- Job: protect the bare card inside the collar of a smart trash can, where damp waste and fingers brush it.
- Surface: a card cylinder, 120.3 mm inside radius, from 252 to 345 mm above the table.
- Two curved cards hang inside this wall at opposite sides. Each covers 41 degrees, and the wall behind them needs no protection.
- A platform of 111 mm radius moves up and down inside, on the same axis. Leads run close to the wall.
- No load beyond rubbing and wiping. Dry room, 15 to 30 °C.
- Two a year.

The wall needs a skin that wipes clean, not more stiffness. Self-adhesive cloth tape, 0.5 mm thick, does that and follows the curve without a former of its own. I cut it with a knife, since two pieces don't pay for a die.

Between the two hanging cards the open wall spans 180 − 41 = 139 degrees, so each piece covers exactly that: about 292 mm round the wall. It stops at the cards' edges because they shield the wall behind them. It runs the full 93 mm of height, so no strip of the wall's face is left bare above or below it.

With the tape on, the bore's radius is 119.8 mm. The platform's edge passes it with 8.8 mm to spare, which leaves the leads their room.

CAD program (CadQuery, mm):

```python
"""Lining tape."""

import cadquery as cq

CARD = 1.2
TAPE = 0.5
COLLAR_TOP = 345
WALL_R, WALL_Z = 121.5, 252
BORE_R = WALL_R - CARD
CARRIER_SPAN = 41


def curled(r, t, span, z0, z1, middle=0):
    """A strip curled about Z to the outside radius r, over span degrees."""
    return (
        cq.Workplane("XZ")
        .moveTo(r - t, z0)
        .rect(t, z1 - z0, centered=False)
        .revolve(span, (0, 0, 0), (0, 1, 0))
        .rotate((0, 0, 0), (0, 0, 1), middle - span / 2)
    )


result = curled(BORE_R, TAPE, 180 - CARRIER_SPAN, WALL_Z, COLLAR_TOP)
```
